The mill stands on an eight-sided wall between the lawn plate and the gallery plate. Please design half of it, four faces; two alike halves make the ring, so 40,000 a year. It ships flat on a 350 x 250 mm sheet and is closed by hand, without glue.

Measure from the tower's axis and the lawn's upper face. Each face has a slot of 13.6 x 1.8 mm in the 2 mm lawn, its middle 75.2 mm out. Nothing may stand out below the lawn. The 2 mm gallery plate begins 44 mm up, with slots of the same size 67.0 mm out; the space above it is free there.

A radial bracket 2 mm thick plugs into the middle of each face, with a tab 11.5 mm high centred 24 mm up. Another comes down over each corner to 18 mm.

The wall carries 1 N of weight, and a 0.9 N sideways push 204 mm up.

The two rows of slots set the wall's lean: (75.2 - 67.0) / 46 is the tangent of 10 degrees. I use 2 mm foam board with printed paper faces, die-cut and scored in one stroke, because its core yields in a tight slot and the piece stays flat until it is folded.

Four faces and three folds make the strip. Its ends stop just short of the seams, leaving about 0.4 mm between the halves at the inner face.

All tabs are 14 mm wide, 0.4 mm more than their slots. The lower ones end flush with the lawn's underside. The upper ones run through the gallery plate and end in rounded heads 14.8 mm wide, which catch behind it against the sideways push.

Each face has a slot of 11.1 x 1.8 mm for its bracket. Above about 18 mm the folds are cut away, so that the corner brackets can drop in. Below that the folds keep the strip in one piece.

CAD program (CadQuery, mm):

```python
"""Plinth."""

from math import asin, atan, cos, degrees, radians, sin, tan
import cadquery as cq

T = 2
TAB = 11.5
WIDE_TAB = 14
TIP_R = 0.6  # leads a tab in
GRIP, END_GRIP = 0.2, 0.4  # a slot is this much narrower than the board, and shorter than its tab
BARB, BARB_R = 0.4, 1.25  # a locking tab's head stands out so far on each side
FOLD_R, SCORE_GROOVE = 2.5, 0.35  # a fold is formed round, and its opened score is only so deep
FOLD_CREST = 0.1  # a face's upper edge stops so far short of the gallery plate
SEAM_GAP = 0.4
OCTANT = radians(22.5)


class Ring:
    """An eight-sided wall; `half` is half its width across flats at its foot."""

    def __init__(self, height, half, lean):
        self.height, self.half = height, half
        self.angle = radians(lean)
        self.foot = T * tan(self.angle)  # lower and upper edge of a face, measured up its slope
        self.head = self.slant(height) - FOLD_CREST
        self.fold = 2 * asin(cos(self.angle) * sin(OCTANT))  # from one face to the next
        self.taper = atan(sin(self.angle) * tan(OCTANT))  # of a face's side edges
        self.setback = (FOLD_R + T) * tan(self.fold / 2)  # from the corner to where the fold begins
        self.passage = self.slant(T) + self.foot  # of a leaning tab through a level plate, across and along the tab
        self.edge_foot = self.foot / cos(self.taper) + self.setback * tan(self.taper)  # measured along a side edge

    def slant(self, h):
        return h / cos(self.angle)

    def outside(self, h):
        return self.half - h * tan(self.angle)

    def corner(self, y):
        return self.outside(y * cos(self.angle)) * tan(OCTANT)

    def location(self, k):
        plane = cq.Plane(origin=(self.half, 0, 0), xDir=(0, 1, 0), normal=(cos(self.angle), 0, sin(self.angle)))
        return cq.Location((0, 0, 0), (0, 0, 1), 45 * k) * cq.Location(plane)


PLINTH = Ring(height=44, half=76, lean=10)
STRUT_TAB_Z = 24
NOTCH_Z = 18  # above this the plinth's corners are open for the struts' tongues


def tab(y, width, length):
    """A round-cornered tab on an edge that runs through `y`."""
    return cq.Workplane("XY").center(0, y).rect(width, 2 * length).extrude(-T).edges("|Z").fillet(TIP_R)


def lock_tab(y, width, through):
    """A tab that runs on through its slot and catches behind it with a wider head; it points along y."""
    reach = through + BARB_R - BARB
    head = cq.Workplane("XY").center(0, y + reach).slot2D(width + 2 * BARB, 2 * BARB_R).extrude(-T)
    return cq.Workplane("XY").center(0, y).rect(width, 2 * reach).extrude(-T).union(head)


def facet(ring):
    """One face of a ring, between its folds; y runs up the slope."""
    low, high = (ring.corner(y) - ring.setback / cos(ring.taper) for y in (ring.foot, ring.head))
    return (
        cq.Workplane("XY")
        .polyline([(-low, ring.foot), (low, ring.foot), (high, ring.head), (-high, ring.head)])
        .close()
        .extrude(-T)
    )


def seam_edge(ring, side, notch):
    """Carries a panel's edge straight on to the seam."""
    length = FOLD_R * tan(ring.fold / 2) - SEAM_GAP / 2
    return (
        cq.Workplane("XY", origin=(side * ring.corner(0), 0, 0))
        .transformed(rotate=(0, 0, side * degrees(ring.taper)))
        .moveTo(side * (length / 2 - ring.setback), (ring.edge_foot + notch) / 2)
        .rect(length, notch - ring.edge_foot)
        .extrude(-T)
    )


def scored_fold(ring, notch):
    """Carries a panel's edge round to the next panel; the score opens on the outside."""
    crest, lip = FOLD_R + T, T * sin(ring.fold / 2)
    score = (
        cq.Workplane("XZ")
        .polyline([(-lip, crest), (0, crest - SCORE_GROOVE), (lip, crest), (0, crest + T)])
        .close()
        .extrude(ring.head, both=True)
        .rotate((0, 0, 0), (0, 1, 0), degrees(ring.fold / 2))
    )
    bend = (
        cq.Workplane("YZ")
        .moveTo((ring.edge_foot + notch) / 2, FOLD_R + T / 2)
        .rect(notch - ring.edge_foot, T)
        .revolve(degrees(ring.fold), (0, 0, 0), (1, 0, 0))
        .cut(score)
    )
    corner = cq.Location((ring.corner(0), 0, 0), (0, 0, 1), degrees(ring.taper))
    hinge = corner * cq.Location((-ring.setback, 0, -FOLD_R - T))
    return cq.Workplane(obj=bend.val().moved(hinge))


def folded(ring, face, notch):
    """Half a ring: four faces and three folds; its two ends run on to the seams. Above `notch` the corners are open."""
    bent = face.union(scored_fold(ring, notch))
    first = bent.union(seam_edge(ring, -1, notch))
    last = face.union(seam_edge(ring, 1, notch))
    strip = cq.Workplane(obj=first.val().moved(ring.location(0)))
    for k, panel in enumerate((bent, bent, last), start=1):
        strip = strip.union(cq.Workplane(obj=panel.val().moved(ring.location(k))))
    return strip


# a slot grips the strut's tab
slot = (
    cq.Workplane("XY")
    .center(0, PLINTH.slant(STRUT_TAB_Z))
    .rect(T - GRIP, TAB - END_GRIP)
    .extrude(T, both=True)
)
face = (
    facet(PLINTH)
    .union(tab(PLINTH.foot, WIDE_TAB, PLINTH.slant(T)))
    .union(lock_tab(PLINTH.slant(PLINTH.height), WIDE_TAB, PLINTH.passage))
    .cut(slot)
)

result = folded(PLINTH, face, NOTCH_Z)
```
